On our scrubbing robot, two small wheels behind the squeegee carry it at the right height. Design the arm for the left one.

In mm, from the drive axle (x aft), the centre plane (y to the left) and the edges of the unbent blades (z). At work the blades lie over by 3, which puts the floor at z 3:

- Squeegee bar: top at z 45, with M5 threads at x 279 and 305, y 140. Washers of 1.2 go underneath to set the height.
- Rear blade and its clamp: behind the bar, as far as x 321 at y 140. Their thumb screws, at y 65 and 190, reach further back.
- Wheel: 36 across, axle at x 346, z 21. It runs on an 8 mm shoulder screw, 16 long with an M6 end, on the inner side of a face at y 162.

People step on the squeegee. 700 N in the middle puts about 350 N on each wheel; at one end nearly all of it lands on one. It is always wet. 120 a year.

The arm has to reach over the rear blade and come down outside the wheel. One piece of 4.76 mm stainless 304, laser-cut and bent once, does both and stands the wet.

The flat part lies on the washers, 54 mm wide, and runs back from the bar between the thumb screws. At its outer edge a cheek 32 mm wide turns down, with a 6.6 mm hole for the shoulder screw.

The weak section is at the rear screw, 41 mm ahead of the wheel, where the hole leaves 48.5 mm. With all 700 N on one wheel it sees 700 × 41 / 183 = 157 MPa, under the steel's yield of about 205. The wheel runs 26 mm outside the arm's middle, and the twist from that brings it to about 180.

A flat part of 38 mm would do for 350 N, with 350 × 41 / 123 = 117 MPa. With 700 N it would see 233 MPa and take a small set. That won't do: people will step there again, and a bent arm lets the blades lie over too far. Thicker plate would need a wider bend close to the wheel, but there is room toward the middle, so the inner edge lies at y 100.

The model, in FreeCAD:

```python
"""Left roller bracket, in its place on the robot. Here y points right, so this left-hand part lies at negative y."""

import FreeCAD as App
import Part
from FreeCAD import Vector

RIGHT = Vector(0, 1, 0)
UP = Vector(0, 0, 1)
PLATE = 4.76
BEND_R = {PLATE: 5}
CLEAR = {3: 3.4, 4: 4.5, 5: 5.5, 6: 6.6, 8: 9, 10: 10.5}
WASHER_T = 1.2
BLADE_H = 45
ROLLER_AT, ROLLER_D, LAY_OVER, ROLLER_SCREWS = (346, 162), 36, 3, [(279, 140), (305, 140)]  # support wheels; washers under their brackets set the lay-over
ROLLER_ARM = (100, 154)  # the flat part's edges: wide enough for a person's whole weight on one wheel


def rounded(piece, radius, *middles):
    """The piece with a fillet on the edges that have these midpoints."""
    edges = [e for e in piece.Edges if any(e.CenterOfMass.distanceToPoint(Vector(*m)) < 0.01 for m in middles)]
    return piece.makeFillet(radius, edges)


def drill(piece, d, *places, way=UP, depth=12):
    """Holes in the piece, along way and depth to both sides of each place."""
    for place in places:
        piece = piece.cut(Part.makeCylinder(d / 2, 2 * depth, Vector(*place) - way * depth, way))
    return piece


ROLLER_Z, ROLLER_FOOT = LAY_OVER + ROLLER_D / 2, BLADE_H + WASHER_T


def make_right_roller_bracket():
    """It reaches back over the rear blade; the wheel runs inside its cheek."""
    (x, y), (inner, outer), front = ROLLER_AT, ROLLER_ARM, ROLLER_SCREWS[0][0] - 9
    top, bottom = ROLLER_FOOT + PLATE, ROLLER_Z - 10

    section = [(outer - 10, ROLLER_FOOT), (y, ROLLER_FOOT), (y, bottom),
               (y + PLATE, bottom), (y + PLATE, top), (outer - 10, top)]
    points = [Vector(x - 16, py, pz) for py, pz in section]
    cheek = Part.Face(Part.makePolygon(points + points[:1])).extrude(Vector(32, 0, 0))
    cheek = rounded(cheek, BEND_R[PLATE], (x, y, ROLLER_FOOT))
    cheek = rounded(cheek, BEND_R[PLATE] + PLATE, (x, y + PLATE, top))
    cheek = rounded(cheek, 10, (x - 16, y + PLATE / 2, bottom), (x + 16, y + PLATE / 2, bottom))

    middle = ROLLER_FOOT + PLATE / 2
    arm = Part.makeBox(x + 16 - front, outer - inner, PLATE, Vector(front, inner, ROLLER_FOOT))
    arm = rounded(arm, 6, (front, inner, middle), (front, outer, middle))
    arm = rounded(arm, 25, (x + 16, inner, middle))

    bracket = cheek.fuse(arm).removeSplitter()
    bracket = drill(bracket, CLEAR[5], *[(*screw, ROLLER_FOOT) for screw in ROLLER_SCREWS])
    return drill(bracket, CLEAR[6], (x, y, ROLLER_Z), way=RIGHT)


result = make_right_roller_bracket().mirror(Vector(0, 0, 0), RIGHT)
Part.show(result)
```
